The cap closes the top of a valve's air actuator: it is the upper cylinder, backs the closing spring, stops the lift and takes the air fitting (M5, flat face, 6.2 bar); 3,000 a year. With z = 0 at its lower end, it clamps a partition's rim there with 1.9 kN, by an M26 × 0.5 thread in a housing from z = 0.4 to 4.2, where the housing ends. The partition's 23.94 mm body, with a ring for a 24 mm bore, reaches z = 3.5. A 23.8 mm piston works from 3.9 to 7.9; its 11 mm hub, at 10.55 when shut, must stop after rising 0.45, and its 4.9 mm rod reaches 15.4, with a ring for a 5 mm bore at 12.9. The spring, 19.4 mm outside and 13.8 inside, stands from 5.2 to 19.5, in a room that must breathe. Upward load is about 700 N; keep within 28.6 mm across and 35 mm high.

Bores, thread and stop face must share one axis, so the cap is turned from 6061-T6 and anodised; only the off-centre holes are milled. It is 28 mm across and 23.1 mm high.

A central boss hangs from the roof inside the spring. It is 13.3 mm across, carries the 5 mm rod bore up to the M5 port, and its end at z = 11 stops the hub. Round it, a pocket out to 22 mm seats the spring under a 3.6 mm roof.

The threaded skirt is 4.4 mm long. That leaves 0.2 mm over the housing, so the cap bears on the partition. The clamp squeezes its chamfered end, only 0.4 mm wide: 1,900 / 31 = 61 MPa. The wall at the thread relief is 0.65 mm and carries the upward load: 700 / 50 = 14 MPa.

Two 3 mm holes, 19 mm apart, take a pin wrench, since the round outside offers no grip. An M4 hole lets the spring's room breathe and can take a silencer.

The part in FreeCAD (millimetres):

```python
"""Cap."""

import FreeCAD as App
import Part
from FreeCAD import Vector

CAP_M, CAP_P = 26, 0.5
M4, M4_P = 4, 0.7
M5 = 5
DRILL_POINT = 0.18  # height of a 140 degree point for each mm of diameter
OUTER_D = 28
HOUSING_Z = 47.8
BORE, ROD_BORE = 24, 5
FLARE, LEAD_IN = 0.5, 0.45  # 30 degree mouths of the bores
HOUSING_H, SEAM = 15.8, 0.2
HOUSING_STEP = 10.2
CAP_RELIEF = 1
PARTITION_Z = HOUSING_Z + HOUSING_STEP
RIM_T = 1.4
HEIGHT = 82.5
BEVEL_W = 0.6
BEVEL_H = 1
CAP_Z = PARTITION_Z + RIM_T
CAP_H = HEIGHT - CAP_Z
SKIRT_L = HOUSING_Z + HOUSING_H + SEAM - CAP_Z
PIN_D, PIN_PITCH, PIN_MOUTH = 3, 19, 3.6
PIN_DEPTH = 2.2
BREATHER_AT = (0, -10.3)
BREATHER_TAP, BREATHER_DEPTH = 6, 7.2
CYLINDER_H, ROOF_T, AIR_PORT_L, CAP_BOSS_D, CAP_POCKET_D = 11, 3.6, 5, 13.3, 22


def root(major, pitch):
    """Diameter of the relief and the start chamfer of a male thread."""
    return round(major - 1.35 * pitch, 1)


def relief(major):
    """Diameter of the relief and the mouth of a female thread."""
    return major + 0.2


def turned(profile):
    """Revolves a half section of (diameter, z) points about z."""
    points = [Vector(d / 2, 0, z) for d, z in profile]
    section = Part.Face(Part.makePolygon(points + points[:1]))
    return section.revolve(Vector(0, 0, 0), Vector(0, 0, 1), 360)


def drilled(d, depth, mouth, x, y):
    """Blind hole with a 140 degree point and a 45 degree mouth, down from the top of the cap."""
    hole = turned([(0, 0), (mouth, 0), (d, -(mouth - d) / 2), (d, -depth), (0, -depth - DRILL_POINT * d)])
    return hole.translated(Vector(x, y, CAP_H))


neck, port = root(CAP_M, CAP_P), CAP_H - AIR_PORT_L
cap = turned([(BORE + FLARE, 0), (neck, 0), (CAP_M, (CAP_M - neck) / 2), (CAP_M, SKIRT_L - CAP_RELIEF),
              (neck, SKIRT_L - CAP_RELIEF), (neck, SKIRT_L), (OUTER_D, SKIRT_L), (OUTER_D, CAP_H - BEVEL_H),
              (OUTER_D - 2 * BEVEL_W, CAP_H), (0, CAP_H), (0, port), (ROD_BORE, port), (ROD_BORE, CYLINDER_H + LEAD_IN),
              (ROD_BORE + FLARE, CYLINDER_H), (CAP_BOSS_D, CYLINDER_H), (CAP_BOSS_D, CAP_H - ROOF_T),
              (CAP_POCKET_D, CAP_H - ROOF_T), (CAP_POCKET_D, CYLINDER_H), (BORE, CYLINDER_H), (BORE, LEAD_IN)])
cap = cap.cut(drilled(M5, AIR_PORT_L, relief(M5), 0, 0))  # pilot air port, M5 x 0.8
for x in (-PIN_PITCH / 2, PIN_PITCH / 2):
    cap = cap.cut(drilled(PIN_D, PIN_DEPTH, PIN_MOUTH, x, 0))
# breather of the spring room, M4 for a silencer with 3.5 of thread at most
cap = cap.cut(drilled(M4 - M4_P, BREATHER_DEPTH, relief(M4), *BREATHER_AT))
cap = cap.cut(Part.makeCylinder(M4 / 2, BREATHER_TAP, Vector(*BREATHER_AT, CAP_H - BREATHER_TAP)))

result = cap.removeSplitter()
Part.show(result)
```
